- Covers a nut under a robot's forearm, so that no finger gets in beside its turning sleeve. The sleeve's smooth end may show.
- Datum: the forearm's underside, on the tool shaft's axis; depths go down, x toward the elbow.
- Nut: flange 86 mm across to depth 7, screw heads to 12, then a turning sleeve 41 mm across to depth 52.
- A 45 mm collar on the shaft, with a rubber pad on top, rises to depth 52. The guard must come off over it.
- Forearm: four M3 threads at x = -30, y = ±40 and x = 88, y = ±26, screwed from below.
- It gets knocks from cartons and grippers, and grease from the shaft.
- 1,500 a year.

At 1,500 a year a moulding pays, and PC-ABS stands knocks. Some greases crack it where it is strained, as under the screw heads, so a bent sample of the grade must be tried in the shaft's grease before the mould is ordered. The guard is one shell with 2 mm walls that leaves the mould in a straight pull, with 3° of draft on its outline.

It follows the nut down in three steps: 108 mm across to depth 20, 81 to 30 and 54.5 to 46. That leaves 6 mm to the collar's pad at its highest, where the sleeve's smooth end shows. The steps' roots are rounded, because a sharp corner would crack there first.

The hole at the bottom is 46.5 mm. It passes the 45 mm collar, and leaves 2.75 mm round the turning sleeve, too little for a finger.

The rear screws lie 88 mm behind the axis, so the shell runs back in a tapering fairing, 132 mm long, that takes them in. Four notches open downward over the screws, so each head sits on the thin wall against the forearm and a key reaches it straight from below.

CAD program (build123d, mm):

```python
"""Guard."""

from functools import cache
from math import acos, cos, degrees, radians, sin
from build123d import *

UP = (0, 0, 1)
REAR = (1, 0, 0)
NEAR = (0, -1, 0)
STANDING = (Align.CENTER, Align.CENTER, Align.MIN)
CLEAR = {3: 3.4, 4: 4.5, 5: 5.5, 6: 6.6, 8: 9.0, 10: 11.0, 12: 13.5}


def polar(r, angle):
    return r * cos(radians(angle)), r * sin(radians(angle))


def both_sides(places, z):
    return [(x, side * y, z) for x, y in places for side in (-1, 1)]


COLLAR_D = 45
GUARD_SCREWS = [(-30, 40), (88, 26)]
NECK_HOLE = COLLAR_D + 1.5
GUARD_STEPS, GUARD_WALL, GUARD_DRAFT = [(108, 20), (81, 30), (54.5, 46)], 2, 3  # diameter, depth
FAIRING_L, FAIRING_TAIL_R, FAIRING_KEEL = 132, 28, [(38, 20), (80, 16.5), (112, 10.5)]
NOTCH_D = 8
GUARD_ROOT_R, NOTCH_BLEND = GUARD_WALL / 2, 0.9  # at the roots of steps and notches, and where a notch's back meets the shell


def outline(corners, plane=Plane.XY):
    """A polygon on a plane; a third number rounds that corner."""
    with BuildSketch() as sketch:
        Polygon(*[c[:2] for c in corners], align=None)
        for u, v, r in (c for c in corners if len(c) > 2):
            fillet(sketch.vertices().sort_by_distance((u, v, 0))[0], r)
    face = sketch.sketch.face()
    return plane * (face if face.normal_at().Z > 0 else -face)


def level(z):
    return Plane.XY.offset(z)


def turned(corners, x=0, y=0, mode=Mode.ADD):
    """Revolves (radius, height) corners about an upright axis."""
    revolve(outline(corners, Plane((x, y, 0), REAR, NEAR)), Axis((x, y, 0), UP), mode=mode)


def disc(d, z0, z1, x=0, y=0, mode=Mode.ADD):
    with Locations((x, y, min(z0, z1))):
        Cylinder(d / 2, abs(z1 - z0), align=STANDING, mode=mode)


def rim_of(faces):
    return [edge for face in faces for edge in face.edges() if sum(edge in other.edges() for other in faces) == 1]


def two_circles(r0, r1, span, plane=Plane.XY):
    """The outline round a circle at the origin and another one span along x."""
    angle = degrees(acos((r0 - r1) / span))
    (ax, ay), (bx, by) = polar(r0, angle), polar(r1, angle)
    with BuildSketch(plane) as sketch:
        with BuildLine():
            ThreePointArc((ax, ay), (-r0, 0), (ax, -ay))
            Line((ax, -ay), (span + bx, -by))
            ThreePointArc((span + bx, -by), (span + r1, 0), (span + bx, by))
            Line((span + bx, by), (ax, ay))
        make_face()
    return sketch.sketch.face()


@cache
def guard_body(wall):
    """The guard as one solid, or with wall the room inside it; it is drawn mouth down."""
    (d, depth), *steps = GUARD_STEPS
    with BuildPart() as body:
        with BuildSketch(Plane.XZ):
            with BuildLine():
                keel = Spline(*[(x, z - wall) for x, z in FAIRING_KEEL], (FAIRING_L + 2, 2.5 - 1.2 * wall), tangents=[(1, 0), (1, -0.55)])
                Polyline(keel @ 1, (FAIRING_L + 2, -5), (-d, -5), (-d, depth - wall), keel @ 0)
            make_face()
        extrude(amount=d, both=True)
        extrude(two_circles(d / 2 - wall, FAIRING_TAIL_R - wall, FAIRING_L - FAIRING_TAIL_R, level(-wall)), 2 * depth, taper=GUARD_DRAFT, mode=Mode.INTERSECT)
        fillet(rim_of([f for f in body.faces() if f.normal_at().Z > 0.5]), 3 - wall)
        for step_d, step_depth in steps:
            r = step_d / 2 - wall
            turned([(0, depth - 5), (r + 0.2, depth - 5), (r - 0.7, step_depth - wall, GUARD_ROOT_R + GUARD_WALL - wall), (0, step_depth - wall)])
            fillet(body.edges(Select.NEW), GUARD_ROOT_R + wall)
        for x, y, _ in both_sides(GUARD_SCREWS, 0):  # notches for the screw heads
            outward = Vector(min(x, 0), y).normalized()
            with BuildPart(mode=Mode.SUBTRACT) as notch:
                with BuildSketch(Plane(Vector(x, y, GUARD_WALL - 2.5 * wall) + outward * 6, outward, UP)):
                    SlotCenterToCenter(12, NOTCH_D + 1.8 * wall)
                extrude(amount=depth + 3, taper=-1.5)
                fillet(notch.faces().sort_by(Axis.Z)[0].edges(), GUARD_ROOT_R)
            if wall:
                fillet(body.edges(Select.NEW).filter_by_position(Axis.Z, 0, depth), NOTCH_BLEND)
    return body.part


@cache
def guard_openings():
    with BuildPart() as openings:
        disc(NECK_HOLE, GUARD_STEPS[-1][1], GUARD_STEPS[-1][1] - 2 * GUARD_WALL)
        for x, y, _ in both_sides(GUARD_SCREWS, 0):
            disc(CLEAR[3], -1, GUARD_WALL, x, y)
    return openings.part


with BuildPart() as guard:
    add(guard_body(0))
    add(guard_body(GUARD_WALL), mode=Mode.SUBTRACT)
    add(guard_openings(), mode=Mode.SUBTRACT)

result = guard.part
```
